Under the flat deck of a toy car, this part holds the motor and keeps its pinion in mesh with a crown gear on the rear axle, with no adjustment by the pupil; 4,000 a year. Origin on the deck's underside, x to the rear: M2 screws come down at y ±10; the motor, 12 mm wide, 10 mm high and 15 mm long, has its front face at x = 3.5 and its axis 5.1 mm down; the 2 mm axle crosses at x = 14.5, 7 mm down, carried by blocks that beyond x = 7 leave ±7.5 mm in y at the deck, narrowing to ±6.9 mm at their foot, 11.5 mm down. The gear's hub, 4.2 mm across and 8.6 mm long, is centred on y = 0 and may wander 0.2 mm at most, its 18.8 mm disc turns between y = 1.2 and 4, and the stalled motor gives 1 mN m.

Motor and gear must keep their distance whatever the screws do, so one ABS moulding locates both, with bed and cheeks formed by the same core.

The bed is 11.92 mm wide at the motor's axis, a push fit. It is 10.1 mm deep, so the ears seat on the deck and the motor stays 0.1 mm clear. A 1.2 mm lip behind the motor stops it from backing out.

Toward the axle the part becomes a fork. Its cheeks, about 2 mm thick, stand 8.75 mm apart and leave the hub 0.15 mm of play. Slots 2.15 mm wide, open at the top, take the axle with 0.4 mm free beneath, so the blocks keep the load. The floor is cut away for the disc but stays on the other side, where it stiffens the cheek that keeps the teeth from bottoming.

The ears are 2.5 mm thick, with traps for the nuts. Their 2.4 mm holes let the part settle on the axle before it is tightened.

CAD program (CadQuery, mm):

```python
"""Saddle. Origin in the top face, between the two screws."""

import math
import cadquery as cq

draft = 1  # moulded walls
shut_off = 3  # open ends of mouldings, where the cavity shuts on the core
lead_in = 0.3
root_r = 0.5  # inside corners of mouldings
wheelbase = 70
boss_d = 4.2
axle_d = 2
axle_drop = 7  # under the deck
m2_hole = 2.4  # lets the saddle settle on the rear axle
motor_d = 12
motor_h = 10
motor_l = 15
motor_edge_r = 0.4
motor_x = 24  # its front face
saddle_x, saddle_screw_y = 20.5, 10  # its two screws
saddle_l, saddle_w, saddle_h, saddle_wall = 12.5, 14.6, 11.5, 1.2
bed_w = motor_d - 0.08  # at the motor's axis: a push fit, which centres it
bed_depth = motor_h + 0.1  # the ears seat on the deck, and the motor stays clear of it
saddle_lip, motor_float = 1.2, 0.3  # the stop behind the end cap, and the motor's room between it and the fork
tongue_w = 7  # carries that stop
fork_w, fork_past, fork_drop = 12.6, 3.5, 4  # across its foot, beyond the axle, and its top under the deck
fork_play = 0.15  # of the crown gear between the cheeks, and so of the rear axle
fork_slot, fork_relief = 2.15, 0.4  # the slots are free under the axle, so the blocks carry the car
fork_floor_y = 0.6  # a floor stiffens the near cheek, which keeps the teeth from bottoming
ear_r, ear_t = 5, 2.5
nut_trap_af, nut_trap_depth = 4.15, 1  # takes an ISO 4032 M2 nut
crown_hub_l = 8.6
rear_x = wheelbase / 2


def lean(height, angle):
    return height * math.tan(math.radians(angle))


def saddle_body():
    """The trough round the motor, the tongue under its free end, and the stock of the fork."""
    tongue_l = saddle_x - motor_x + motor_l + motor_float + saddle_wall + lean(saddle_h, shut_off)
    fork_l, flare = rear_x - saddle_x + fork_past, 2 * lean(saddle_h, shut_off)
    body = cq.Workplane("XY")
    for start, end, across, angle in ((ear_r - saddle_l, ear_r, saddle_w, draft / 2), (-tongue_l, 0, tongue_w + flare, shut_off),
                                      (0, fork_l, fork_w + flare, shut_off)):
        block = (
            cq.Workplane("XY", origin=((start + end) / 2, 0, 0))
            .rect(end - start, across)
            .workplane(offset=-saddle_h)
            .rect(end - start - flare, across - 2 * lean(saddle_h, angle))
            .loft(ruled=True)
        )
        body = body.union(block)
    return body


def saddle_room():
    """The motor's bed, open over the tongue's lip, and the room in and over the fork."""
    face, axle_x, far = motor_x - saddle_x, rear_x - saddle_x, 2 * motor_l
    bed = bed_w - 2 * lean(motor_h / 2, draft / 2)
    cheek = (crown_hub_l + fork_play) / 2 - lean(bed_depth - axle_drop - boss_d / 2, draft / 2)
    cheek_at = lambda depth: cheek + lean(bed_depth - depth, draft / 2)

    # bed
    room = (
        cq.Workplane("XY", origin=(face - far / 2, 0, -bed_depth))
        .placeSketch(cq.Sketch().rect(far, bed).vertices().fillet(motor_edge_r))
        .extrude(bed_depth, taper=-draft / 2)
    )
    # leaves a radius along the floor
    rounded = (
        cq.Workplane("XY")
        .box(3 * far, bed + 0.1, bed_depth)
        .edges("|X")
        .fillet(1)
        .translate((0, 0, -bed_depth / 2))
    )
    corners = (
        cq.Workplane("XY", origin=(0, 0, -bed_depth))
        .box(2 * far, 2 * motor_d, bed_depth / 2, centered=(True, True, False))
        .cut(rounded)
    )
    room = room.cut(corners)
    # lip
    lip = cq.Workplane("XY").box(far, far, 2 * saddle_lip, centered=(False, True, False))
    room = room.cut(lip.translate((face - motor_l - motor_float - far, 0, -bed_depth - saddle_lip)))
    # between the cheeks
    gap = (
        cq.Workplane("YZ")
        .polyline([(-cheek_at(0), 0), (-cheek_at(bed_depth), -bed_depth), (cheek_at(bed_depth), -bed_depth), (cheek_at(0), 0)])
        .close()
        .extrude(far)
        .edges("|X")
        .edges("<Z")
        .fillet(root_r)
    )
    # the crown gear's way through the floor
    way = (
        cq.Workplane("YZ", origin=(ear_r, 0, 0))
        .polyline([(fork_floor_y + lean(saddle_h, draft / 2), -saddle_h), (cheek_at(saddle_h), -saddle_h), (cheek_at(0), 0), (fork_floor_y, 0)])
        .close()
        .extrude(far)
    )
    # lead-in for its hub
    hub_y = cheek_at(fork_drop) + lead_in
    hub_lead = (
        cq.Workplane("YZ", origin=(ear_r + 2 * root_r, 0, -fork_drop))
        .polyline([(-hub_y, 0), (-hub_y + 2 * lead_in, -2 * lead_in), (hub_y - 2 * lead_in, -2 * lead_in), (hub_y, 0)])
        .close()
        .extrude(far)
    )
    # over the cheeks
    over = (
        cq.Workplane("XZ")
        .polyline([(ear_r, 0), (ear_r + lean(fork_drop, draft), -fork_drop), (far, -fork_drop), (far, 0)])
        .close()
        .extrude(saddle_w, both=True)
        .edges("|Y")
        .edges("<Z")
        .edges("<X")
        .fillet(root_r)
    )
    # slots for the axle
    foot = axle_drop + axle_d / 2 + fork_relief
    slots = (
        cq.Workplane("XZ", origin=(axle_x, 0, -foot / 2))
        .slot2D(foot, fork_slot, 90)
        .extrude(saddle_w, both=True)
    )
    mouth = fork_slot / 2 + 2 * lead_in
    slot_lead = (
        cq.Workplane("XZ", origin=(axle_x, 0, -fork_drop))
        .polyline([(-mouth, 0), (-mouth + 3 * lead_in, -3 * lead_in), (mouth - 3 * lead_in, -3 * lead_in), (mouth, 0)])
        .close()
        .extrude(saddle_w, both=True)
    )
    return room.union(gap).union(way).union(hub_lead).union(over).union(slots).union(slot_lead)


body, room = saddle_body(), saddle_room()
screws = [(0, -saddle_screw_y), (0, saddle_screw_y)]

saddle = (
    cq.Workplane("XY")
    .slot2D(2 * saddle_screw_y + 2 * ear_r, 2 * ear_r, 90)
    .extrude(-ear_t - root_r, taper=shut_off)
)
# leaves a radius under each ear
under = (
    cq.Workplane("XY")
    .box(2 * saddle_l, 2 * ear_r, 2 * ear_t, centered=(True, False, False))
    .edges("|X")
    .fillet(root_r)
    .translate((0, saddle_w / 2 - lean(2 * ear_t, draft), -3 * ear_t))
)
saddle = saddle.cut(under).cut(under.mirror("XZ")).union(body).cut(room)

nut_traps = (
    cq.Workplane("XY", origin=(0, 0, -ear_t))
    .pushPoints(screws)
    .polygon(6, nut_trap_af / math.cos(math.radians(30)))
    .extrude(nut_trap_depth)
)
saddle = saddle.cut(nut_traps).pushPoints(screws).hole(m2_hole, ear_t)

result = saddle
```
